On each side of a small tracked carrier, a post on top of the track beam holds the axle of two rollers that keep the upper run of the rubber track from sagging; the beam's top face is 60 mm wide, over corners rounded to 6 mm, and is the datum. A 40 mm square cross tube lies on the beam, hard against the post's rear face. The axle is 26.8 mm thick, crosses the post 154 mm above the beam, with a 160 mm disc on each side of the post and 68 mm between the discs, and the track's guide horns pass between them with their tips 201 mm above the beam. The load is about 150 N down, plus side knocks, in mud and rain; a hollow post would need one of our stock plugs, which reach 12 mm in and stand 5 mm proud, and we need 400 posts a year.

The load hardly matters here: even 150 N sideways at the top of the discs, 234 mm up, gives 150 x 234 / 11,700 mm3 = 3 MPa. The neighbours decide the size. I take 60 x 60 x 3 square tube in S235, sawn to length. It is as wide as the beam, so it can be welded along the beam's edges, and it leaves 4 mm to each disc. Its side walls stand over the beam's rounded corners, and the weld fills the groove there, which is 0.8 mm deep at the wall's inside and 6 mm at its outside. The front of the foot gets a fillet weld; the rear gets none, because a bead there would hold off the cross tube.

One 27 mm hole goes through both walls, 0.2 mm over the axle. The two walls hold the axle square at points nearly 60 mm apart, and it is welded on the outside.

The length follows from the plug. The hole's upper edge lies at 167.5 mm and the plug needs 12 mm, so I saw the post to 180 mm, which leaves 0.5 mm between them. The plug's head then ends at 185 mm, 16 mm under the guide horns. The top stays open until after coating, so the post needs no vent hole.

The part in CadQuery (millimetres):

```python
"""Roller post, drawn lying down: it stands on the beam with x = 0, and x points up. WHEEL_Z and ROLLER_Z are heights above the ground."""

import cadquery as cq

WHEEL_Z = 115
BEAM_H = 40
BEAM_TOP = WHEEL_Z + BEAM_H / 2
POST, POST_WALL, POST_L = 60, 3, 180
ROLLER_Z = 289
AXLE_HOLE = 27


def box_section(w, h, wall, length, r=None):
    """Hollow section along X: w along Y, h along Z."""
    r = r or 2 * wall
    outer = cq.Workplane("YZ").rect(w, h).extrude(length).edges("|X").fillet(r)
    inner = (
        cq.Workplane("YZ")
        .rect(w - 2 * wall, h - 2 * wall)
        .extrude(length)
        .edges("|X")
        .fillet(r - wall)
    )
    return outer.cut(inner)


axle_hole = (
    cq.Workplane("XZ")
    .center(ROLLER_Z - BEAM_TOP, 0)
    .circle(AXLE_HOLE / 2)
    .extrude(POST, both=True)
)
post = box_section(POST, POST, POST_WALL, POST_L).cut(axle_hole)

result = post
```
